Four of these stand between the bottom plate of a robot's base and the deck above it, and carry the upright body. With the plate's top face as zero, the deck's underside is at 117 mm. Both sheets are 3.04 mm thick with 6.6 mm holes in line. An M6 screw comes up through the plate and reaches 13 mm past its face; a long M6 screw comes down through the deck and reaches 12 mm below it, clamping the upper storey as well.

The pillars stand on a rectangle of 224 x 104 mm. A push at the robot's shoulders, with a loaded tray, puts about 430 N of pull or thrust on each. Indoors, dry. Yearly need: 600.

This is a spacer that must also hold a thread at each end against 430 N. I make it from 15.875 mm round bar in aluminium 6061-T6, sawn, then faced and tapped at both ends in the lathe. Facing sets the 117 mm length and squares the ends, so that the deck lies flat.

Each end has an M6 thread 15 mm deep, in a hole drilled 4 mm deeper for the tap. The screws reach 13 and 12 mm, so neither can bottom before it clamps.

Around the thread the bar leaves a ring of about 170 mm². The load makes 430 / 170 = 2.5 N/mm² there; the diameter is chosen for a broad seat around the 6.6 mm holes, not for strength. The rims have 0.5 mm chamfers. Both ends are alike, so it can't be fitted upside down.

The model, in FreeCAD:

```python
"""Long pillar."""

import FreeCAD as App
import Part
from FreeCAD import Vector

PITCH = {3: 0.5, 4: 0.7, 5: 0.8, 6: 1, 8: 1.25, 12: 1.75}
TROUGH_Z = 33
DECK_Z = 150
PILLAR_D = 15.875
PILLAR_THREAD = 15


def spun(profile):
    """The face that a round piece is revolved from, as (diameter, height) corners."""
    points = [Vector(d / 2, 0, z) for d, z in profile]
    return Part.Face(Part.makePolygon(points + points[:1]))


def tapped_end(z, way, d=6, depth=PILLAR_THREAD):
    """The corners of a blind tapped hole in an end face, from its mouth to the drill's point."""
    core, bottom = d - PITCH[d], depth + 4 * PITCH[d]
    return [(d, z), (d, z + way * depth), (core, z + way * depth), (core, z + way * bottom), (0, z + way * (bottom + 0.3 * core))]


foot = TROUGH_Z

length = DECK_Z - foot
profile = spun([*tapped_end(0, 1)[::-1], (PILLAR_D - 1, 0), (PILLAR_D, 0.5), (PILLAR_D, length - 0.5), (PILLAR_D - 1, length), *tapped_end(length, -1)])
pillar = profile.revolve(Vector(0, 0, 0), Vector(0, 0, 1), 360)

result = pillar
Part.show(result)
```
